- Small post that trips an inductive switch at one end of a slide's travel.
- It must fit two seats. One is a flat on a collar, 10 mm long along the stroke and 15 mm wide, 17.5 mm from the shaft's axis. The other is the side of a tool plate, 19.05 mm from that axis.
- Both seats have a #8-32 thread in the middle. The plate's is 7.8 mm deep.
- The switches stand on the slide's body, whose face is 20.6 mm from the shaft's axis. The post should rise at least 10 mm above that face.
- Load: only its own inertia.
- Oil mist and chips.
- Two per slide, 2,000 a year.

Inductive switches see steel best, so the post is sawn from bright free-cutting flat bar, 9.5 x 11.1 mm, and zinc-plated against rust. The 9.5 mm side lies along the stroke and fits the collar's 10 mm flat.

At 17 mm high, it rises 13.9 mm above the body's face from the collar and 15.4 mm from the plate, so one part serves both ends.

A single #8-32 screw runs down the middle. Its head sinks into a counterbore 4.5 mm deep, so nothing stands above the post. That leaves 12.5 mm under the head, and a 3/4 in screw then enters the seat by 6.5 mm, short of the plate's 7.8 mm of thread.

The model, in build123d:

```python
"""Target. Steel post for an inductive switch; Z is its screw's axis."""

import math
from collections import namedtuple
from build123d import *

INCH = 25.4
EDGE = 0.3  # broken edge
DRILL_ANGLE = 118
Thread = namedtuple("Thread", "name d pitch drill")
NO8 = Thread("#8-32", 4.17, INCH / 32, 3.4)
Screw = namedtuple("Screw", "thread length head_d key clear counterbore")
TARGET_SCREW = Screw(NO8, 3 / 4 * INCH, 6.86, 9 / 64 * INCH, 4.4, 7.2)
TARGET_W, TARGET_T, TARGET_R, TARGET_H, TARGET_GRIP = 7 / 16 * INCH, 3 / 8 * INCH, 1, 17, 12.5


def point_length(d):
    return d / 2 / math.tan(math.radians(DRILL_ANGLE / 2))


class SteppedHole(BasePartObject):
    """A hole along -Z from (diameter, depth) steps, with a chamfered mouth, ending flat or in the drill's point."""

    def __init__(self, *steps, mouth=0.0, point=False):
        first, (last, bottom) = steps[0][0] / 2, steps[-1]
        points = [(0, 0), (first + mouth, 0)] if mouth else [(0, 0)]
        for (d, depth), top in zip(steps, [mouth] + [step[1] for step in steps]):
            points += [(d / 2, -top), (d / 2, -depth)]
        points.append((0, -bottom - point * point_length(last)))
        outline = Wire.make_polygon([(r, 0, z) for r, z in points])
        super().__init__(Solid.revolve(Face(outline), 360, Axis.Z), mode=Mode.SUBTRACT)


with BuildPart() as target:
    with BuildSketch():
        RectangleRounded(TARGET_T, TARGET_W, TARGET_R)
    extrude(amount=TARGET_H)
    with Locations((0, 0, TARGET_H)):
        SteppedHole((TARGET_SCREW.counterbore, TARGET_H - TARGET_GRIP), (TARGET_SCREW.clear, TARGET_H), mouth=EDGE)

result = target.part
```
